This piece shuts the rear of a steering pump's 68 mm cavity, forms one running face for rotor and vanes, and carries the shaft's rear bush. From that face, a 2.5 mm retaining ring starts 13 mm back and holds the cover against 24 kN; the shaft ends at 19.6 mm, its bush (12 bore, 14 outside, 15 long) takes 708 N, a snap ring 14.2 mm across stands 1.1 mm in, and two opposite 4 mm dowels at 25 mm radius reach 8 mm in. A 58 mm cam ring lies against the face, with the inlet oil in the gallery round it. Opposite the face a plate has inlets 20 to 70 degrees past each dowel (all angles clockwise as one looks at the cover's face), outlets from 116 to 160 at 17 to 23 mm radius, and delivery oil under the vanes at 10 to 13.6 mm; inside a 50 mm circle the cover may reach 35 mm back, the oil is at up to 95 bar and 120 °C, and 20,000 are made a year.

Ductile iron gives a good running face for a hardened rotor and the strength for 24 kN at the rim. It is sand cast; rim and bush seat are turned in one chucking so that they run true to each other, and the face is ground.

The face repeats the plate's ports, so that oil enters the vanes from both ends and pressure acts on both: inlets 3.5 mm deep, blind outlet pockets 2 mm deep, and a 1.5 mm groove under the vanes.

The rim is 13 mm thick, with a groove for a 63 x 3 mm O-ring, squeezed 22%. A 38 mm hub adds the depth that bush and shaft need. A 2.5 mm slanted hole takes the oil that leaks through the bush back to an inlet. Two 4 mm holes in the hub's back let the press tool line the cover up with the dowels, which can't be seen during pressing.

The part in FreeCAD (millimetres):

```python
"""Cover. Its face at z = 0 meets the rotor, and mirrors the plate's ports."""

import FreeCAD as App
import Part
from FreeCAD import Vector
from math import cos, degrees, radians, sin

CAVITY_D = 68
COVER_T = 13
HUB_D = 38
HUB_H = 10.5
DWELL_AT = -45
ROOT_R = 11.8
ROOT_D = 3.6
PLAY = 0.03
DOWEL_R = 25
DOWEL_HOLE = 4.1
COVER_DOWEL_DEPTH = 10
DOWEL_MOUTH_D = 5
UNDER_VANE_DEPTH = 1.5
PORT_ARC = 50
INTAKE_R = 18.5
INTAKE_DEPTH = 3.5
KIDNEY_ARC = (71, 115)
KIDNEY_R = 20
KIDNEY_W = 6
POCKET_DEPTH = 2
COVER_GROOVE_D = 63.3
COVER_GROOVE_Z = (5.2, 9)
JOURNAL_DEPTH = 20
CLIP_ROOM = (16, 2)
END_ROOM_D = 12.6
REAR_BUSH_D, REAR_BUSH_L, REAR_BUSH_Z, OIL_WAY_D, OIL_WAY_R, OIL_WAY_L = 14, 15, 2.5, 2.5, 22.5, 24
INDEX_D, INDEX_R, INDEX_DEPTH = 4, 14, 5
DOWELS = [(DOWEL_R * cos(radians(a)), DOWEL_R * sin(radians(a))) for a in (DWELL_AT, DWELL_AT + 180)]
INDEXES = [(x * INDEX_R / DOWEL_R, y * INDEX_R / DOWEL_R) for x, y in DOWELS]


def turned(points):
    """A round body about z, from (radius, height) points."""
    outline = Part.makePolygon([Vector(r, 0, z) for r, z in points + points[:1]])
    return Part.Face(outline).revolve(Vector(0, 0, 0), Vector(0, 0, 1), 360)


def drilled(d, depth):
    """The room that a 118 degree drill leaves along +z, to the depth of its tip."""
    return turned([(0, 0), (d / 2, 0), (d / 2, depth - 0.3 * d), (0, depth)])


def polar(r, angle):
    return Vector(r * cos(radians(angle)), r * sin(radians(angle)), 0)


def intake():
    """An inlet recess, open to the gallery round the cam ring."""
    half = PORT_ARC / 2
    p1, p2 = polar(INTAKE_R, -half), polar(CAVITY_D, -half)
    p3, p4 = polar(CAVITY_D, half), polar(INTAKE_R, half)
    outline = Part.Wire([
        Part.LineSegment(p1, p2).toShape(),
        Part.LineSegment(p2, p3).toShape(),
        Part.LineSegment(p3, p4).toShape(),
        Part.Arc(p4, Vector(INTAKE_R, 0, 0), p1).toShape(),
    ])
    body = Part.Face(outline).extrude(Vector(0, 0, INTAKE_DEPTH))
    corners = [
        e for e in body.Edges
        if abs(e.tangentAt(e.FirstParameter).z) > 0.99 and e.CenterOfMass.x < INTAKE_R
    ]
    return body.makeFillet(KIDNEY_W / 2, corners)


def kidney():
    """An outlet port: a round-ended slot along an arc."""
    end = degrees(KIDNEY_W / 2 / KIDNEY_R)
    a, b = KIDNEY_ARC[0] + end, KIDNEY_ARC[1] - end
    inner, outer = KIDNEY_R - KIDNEY_W / 2, KIDNEY_R + KIDNEY_W / 2
    p1, p2, p3, p4 = polar(inner, a), polar(inner, b), polar(outer, b), polar(outer, a)
    outline = Part.Wire([
        Part.Arc(p1, polar(inner, (a + b) / 2), p2).toShape(),
        Part.Arc(p2, polar(KIDNEY_R, b) + polar(KIDNEY_W / 2, b + 90), p3).toShape(),
        Part.Arc(p3, polar(outer, (a + b) / 2), p4).toShape(),
        Part.Arc(p4, polar(KIDNEY_R, a) + polar(KIDNEY_W / 2, a - 90), p1).toShape(),
    ])
    return Part.Face(outline).extrude(Vector(0, 0, POCKET_DEPTH))


def cover_outside():
    """From the running face round the rim to the hub; the chamfer at the front finds the cavity."""
    rim, hub = (CAVITY_D - PLAY) / 2, HUB_D / 2
    return [(rim - 0.5, 0), (rim, 1), (rim, COVER_T - 0.3), (rim - 0.3, COVER_T), (hub, COVER_T), (hub, COVER_T + HUB_H - 1), (hub - 1, COVER_T + HUB_H)]


def cover_bore():
    """Room for the rotor's clip, the bush's seat and shoulder, and the shaft's end."""
    (room_d, room_h), seat, shoulder = CLIP_ROOM, REAR_BUSH_D / 2, REAR_BUSH_Z + REAR_BUSH_L
    return [(room_d / 2, 0), (room_d / 2, room_h), (seat + 0.3, room_h), (seat, REAR_BUSH_Z), (seat, shoulder), (END_ROOM_D / 2, shoulder), (END_ROOM_D / 2, JOURNAL_DEPTH)]


rim, root, (z0, z1) = CAVITY_D / 2, COVER_GROOVE_D / 2, COVER_GROOVE_Z
part = turned([(0, JOURNAL_DEPTH), *cover_bore()[::-1], *cover_outside(), (0, COVER_T + HUB_H)])
hub_foot = [
    e for e in part.Edges
    if isinstance(e.Curve, Part.Circle)
    and abs(e.Curve.Radius - HUB_D / 2) < 0.001
    and abs(e.Curve.Center.z - COVER_T) < 0.001
]
part = part.makeFillet(1.5, hub_foot)
part = part.cut(turned([(root, z0), (rim, z0), (rim, z1), (root, z1)]))

for angle in (0, 180):
    part = part.cut(intake().rotated(Vector(0, 0, 0), Vector(0, 0, 1), angle))
    part = part.cut(kidney().rotated(Vector(0, 0, 0), Vector(0, 0, 1), angle))

# under-vane groove
groove = Part.makeCylinder(ROOT_R + ROOT_D / 2, UNDER_VANE_DEPTH)
part = part.cut(groove.cut(Part.makeCylinder(ROOT_R - ROOT_D / 2, UNDER_VANE_DEPTH)))

mouth = Part.makeCone(DOWEL_MOUTH_D / 2, 0, DOWEL_MOUTH_D / 2)
for x, y in DOWELS:
    part = part.cut(drilled(DOWEL_HOLE, COVER_DOWEL_DEPTH).translated(Vector(x, y, 0)))
    part = part.cut(mouth.translated(Vector(x, y, 0)))

# leakage flows through the bush and back to an intake
part = part.cut(
    drilled(OIL_WAY_D, OIL_WAY_L + OIL_WAY_D)
    .translated(Vector(0, 0, -OIL_WAY_D))
    .rotated(Vector(0, 0, 0), Vector(0, 1, 0), -45)
    .translated(Vector(OIL_WAY_R, 0, INTAKE_DEPTH))
)

# the press tool's pins turn it in line with the dowels
for x, y in INDEXES:
    pin_hole = drilled(INDEX_D, INDEX_DEPTH).rotated(Vector(0, 0, 0), Vector(1, 0, 0), 180)
    part = part.cut(pin_hole.translated(Vector(x, y, COVER_T + HUB_H)))

result = part.removeSplitter()
Part.show(result)
```
